The motor of a small belt drive stands upside down on a mount, and its 5 mm shaft reaches down through the pulley. This part supports the shaft's lower end in a 5 x 16 x 5 mm ball bearing, so that the belt, which can pull sideways with about 70 N, runs between two bearings. It lies on a flat beam floor under the mount, whose two legs stand on it within 62 x 56 mm; four M4 screws pass down through both at ±26 and ±23.5 mm from the shaft. Along one 62 mm side a wall of the beam rises 28.5 mm from the shaft, with a 1 mm fillet at its foot. Measured from the floor, the shaft ends at 1 mm, the bearing, which retaining compound holds on the shaft, occupies 1.5 to 6.5 mm and the pulley begins at 10 mm. Forty are made each year.

With the belt 20 mm above the floor and the motor's face at 46, the lower bearing takes (46 − 20) / (46 − 4) = 62 % of the 70 N, or 43 N. Any metal plate carries that, so fit and room decide the shape.

The plate is 9 mm thick. That covers the whole bearing and leaves 1 mm under the pulley. Its outline is the mount's own 62 x 56 mm, so both legs stand fully on it. That leaves 0.5 mm to the beam's wall, where the fillet is still 1 − √(1 − 0.5²) = 0.13 mm high: a sharp lower edge would ride on it, and the plate wouldn't lie flat. So the lower edge has a 1 mm chamfer all round. The plate then meets the floor 1.5 mm from the wall, 0.5 mm clear of the fillet, whichever of its long sides faces the wall.

The bore is 16.02 mm, right through, with a 0.5 mm lead-in. The bearing slides in by hand and no pressing force reaches the motor. The four screw holes are 4.5 mm, so the plate can settle to the shaft before it is tightened and doesn't force it out of line. It is milled from aluminium and anodised, and the seat is bored last: a coat of 10 to 15 µm would narrow the bore by as much, and leave little of its 20 µm of play.

CAD program (CadQuery, mm):

```python
"""Shuttle bearing plate."""

import cadquery as cq

SMALL_MOUNT = (62, 56)
BEARING_PLATE_T = 9
SMALL_MOUNT_SCREWS = [(x, y) for x in (-26, 26) for y in (-23.5, 23.5)]
SEAT_PLAY = 0.02
FOOT_CHAMFER = 1  # clears the fillet at the foot of the beam's wall
THREADS = {2: (0.4, 2.4, 4.4), 3: (0.5, 3.4, 6.5), 4: (0.7, 4.5, 8), 5: (0.8, 5.5, 10), 6: (1, 6.6, 11), 12: (1.75, 13.5, 20)}  # pitch, clearance hole, counterbore
LEAD_IN = 0.5


def bearing_plate(size, bearing_d):
    """Lies under a motor's mount and carries the shaft's end in a bearing, so that the belt pulls between two bearings. The mount finds its place from the shaft."""
    bore_d = bearing_d + SEAT_PLAY
    return (
        cq.Workplane("XY")
        .box(*size, BEARING_PLATE_T, centered=(True, True, False))
        .edges("|Z")
        .fillet(3)
        .faces("<Z")
        .edges()
        .chamfer(FOOT_CHAMFER)
        .faces(">Z")
        .workplane(origin=(0, 0, BEARING_PLATE_T))
        .cskHole(bore_d, bore_d + 2 * LEAD_IN, 90)
    )


result = (
    bearing_plate(SMALL_MOUNT, 16)  # 625 bearing
    .faces(">Z")
    .workplane(origin=(0, 0, BEARING_PLATE_T))
    .pushPoints(SMALL_MOUNT_SCREWS)
    .hole(THREADS[4][1])
)
```
